Two small servos lie across a robot's forearm, each driving a belt on the outside. We need the plate that fixes such a servo to the forearm and lets a fitter tension the belt with a hex key. Both sides should take the same part, 2,000 a year.

Datum is the servo's axis. The servo has a 40 mm square face, a 30 mm pilot 1.7 mm high and four M3 threads on a 46 mm circle, at 45° to its sides. The forearm has a window 44 mm high, with M4 threads 27 mm above and below the axis.

The belt runs lengthwise and needs 2 mm of adjustment each way. Its pull is about 100 N at peak. A cover boss, 9.6 mm across, stands 26 mm behind the axis and 26 mm to one side of it. The belt pulley starts right above the plate.

The plate bridges a 44 mm window and must be thin, as the pulley sits directly on top. Steel sheet of 2 mm does that. It is just thicker than the servo's 1.7 mm pilot, so nothing stands proud.

The outline is 40 × 65 mm. A 30.3 mm hole locates the pilot, and two M3 screws on opposite corners hold the servo. For tensioning, the M4 screws pass through slots 4.5 mm wide with 4 mm between their end centres, so the plate slides 2 mm each way. Clamped by two M4, it holds far more than the belt's 100 N by friction.

With the plate slid fully back, a square corner would run into the cover boss. Corner radii of 13 mm pass it by about half a millimetre.

The servo has four threads to choose from, so the plate fits both sides. It is a flat laser-cut blank with no bends or threads, zinc plated against rust.

The model, in build123d:

```python
"""Motor plate."""

import math
from collections import namedtuple
from build123d import *

WALL = 5
LEAD = 0.4  # lead-in chamfers and broken edges
PITCH = {2.5: 0.45, 3: 0.5, 4: 0.7, 5: 0.8, 6: 1, 8: 1.25, 12: 1}
CLEAR = {2.5: 2.9, 3: 3.4, 4: 4.5, 5: 5.5}
MARK = (2, 1)  # diameter and depth of the two dots that stand side by side when a joint is at zero
SHEET = 2
SERVO = 40
SERVO_PILOT = 30
SERVO_PCD = 46
BELT_SLOT = 4
PLATE_SCREWS = 54


def ring(pcd, count, start=0):
    return [polar(pcd / 2, start + 360 * k / count) for k in range(count)]


def oblong(w, h, r, inset=0):
    with BuildSketch() as outline:
        RectangleRounded(w - 2 * inset, h - 2 * inset, max(r - inset, 1))
    return outline.face()


def rod(d, plane, low, high):
    return Solid.make_cylinder(d / 2, high - low, plane.offset(low))


def slab(x, y, z):
    """A block between two values on each axis."""
    return Solid.make_box(*(abs(b - a) for a, b in (x, y, z)), Plane((min(x), min(y), min(z))))


Bore = namedtuple("Bore", "plane d top floor cored island fit", defaults=(0, 0, False))  # cored: the hole that is there already
Pocket = namedtuple("Pocket", "plane w h r top")  # its floor is the plane
BackFace = namedtuple("BackFace", "plane d hole level")  # a seat behind a wall, cut through the hole
Ledge = namedtuple("Ledge", "plane d level entry")  # a seat behind an edge; the side cutter comes in from that far along the plane's y


def spun(points, plane=Plane.XY):
    """A solid of revolution from (radius, height) corners."""
    return plane * Solid.revolve(Face(Wire.make_polygon([(r, 0, z) for r, z in points])), 360, Axis.Z)


def point_angle(holes):
    return 180 if holes.kind == "sink" else 118 if holes.d == MARK[0] else 140


def point_length(d, angle):
    return d / 2 / math.tan(math.radians(angle / 2))


def cutters(feature):
    f = feature
    if isinstance(f, Pocket):
        return [f.plane * Solid.extrude(oblong(f.w, f.h, f.r), (0, 0, f.top))]
    if isinstance(f, (BackFace, Ledge)):
        return [rod(f.d, f.plane, f.level - WALL, f.level)]
    r = f.d / 2
    if isinstance(f, Bore):
        mouth = [(r, f.top - LEAD), (r + LEAD, f.top)] if f.fit else [(r, f.top)]
        return [spun([(f.island / 2, f.top), (f.island / 2, f.floor), (r, f.floor), *mouth], f.plane)]
    end = [(0, -f.depth)]
    if f.kind != "sink" and not f.through:
        core, deep = ((f.d - PITCH[f.d]) / 2, f.depth + 3 * PITCH[f.d]) if f.kind == "tap" else (round(f.d - 0.2, 1) / 2, f.depth + 1) if f.kind == "ream" else (r, f.depth)
        end = [*([(core, -f.depth), (core, -deep)] if core < r else []), (0, -deep - point_length(2 * core, point_angle(f)))]
    hole = spun([(0, 0), (r, 0), (r, -f.depth), *end])
    return [f.plane * Pos(*p) * hole for p in f.points]


def machine(features):
    """Takes the features out of the part that is being built."""
    for feature in features.values():
        add(cutters(feature), mode=Mode.SUBTRACT, clean=False)


BEND_K = 0.38


def allowance(t):
    """Length of a square bend whose inner radius is the thickness."""
    return math.pi / 2 * (1 + BEND_K) * t


def folded(blank, t, folds=(), cuts={}):
    with BuildPart() as sheet:
        extrude(blank, t, dir=(0, 0, 1))
        for fold in folds:
            along = (Vector(fold.end) - Vector(fold.start)).normalized()
            outward, width = Vector(-along.Y, along.X), math.dist(fold.start, fold.end)
            root = Plane(Vector(fold.end) - outward * allowance(t) / 2, x_dir=outward, z_dir=(0, 0, 1))
            hinge = Axis(root.from_local_coords((0, 0, 2 * t if fold.angle > 0 else -t)), along * math.copysign(1, fold.angle))
            flange = sheet.part & (root * slab((allowance(t), 200), (-fold.overhang, width + fold.overhang), (-1, t + 1)))
            add(root * slab((0, 200), (-fold.overhang, width + fold.overhang), (-1, t + 1)), mode=Mode.SUBTRACT)
            revolve(root * Face(Wire.make_polygon([(0, 0, 0), (0, width, 0), (0, width, t), (0, 0, t)])), hinge, abs(fold.angle))
            add(flange.translate(-outward * allowance(t)).rotate(hinge, abs(fold.angle)))
        machine(cuts)
    return sheet.part


def pierce(points, d):
    """Round holes in the sketch that is being drawn."""
    with Locations(*points):
        Circle(d / 2, mode=Mode.SUBTRACT)


SERVO_SCREWS = ring(SERVO_PCD, 2, 135)


def motor_plate():
    """Its round corners pass the cover's bosses at both ends of the slots."""
    with BuildSketch() as blank:
        RectangleRounded(SERVO, PLATE_SCREWS + 11, 13)
        pierce([(0, 0)], SERVO_PILOT + 0.3)
        pierce(SERVO_SCREWS, CLEAR[3])
        with Locations(*ring(PLATE_SCREWS, 2, 90)):
            SlotCenterToCenter(BELT_SLOT, CLEAR[4], mode=Mode.SUBTRACT)
    return blank.sketch, SHEET


result = folded(*motor_plate())
```
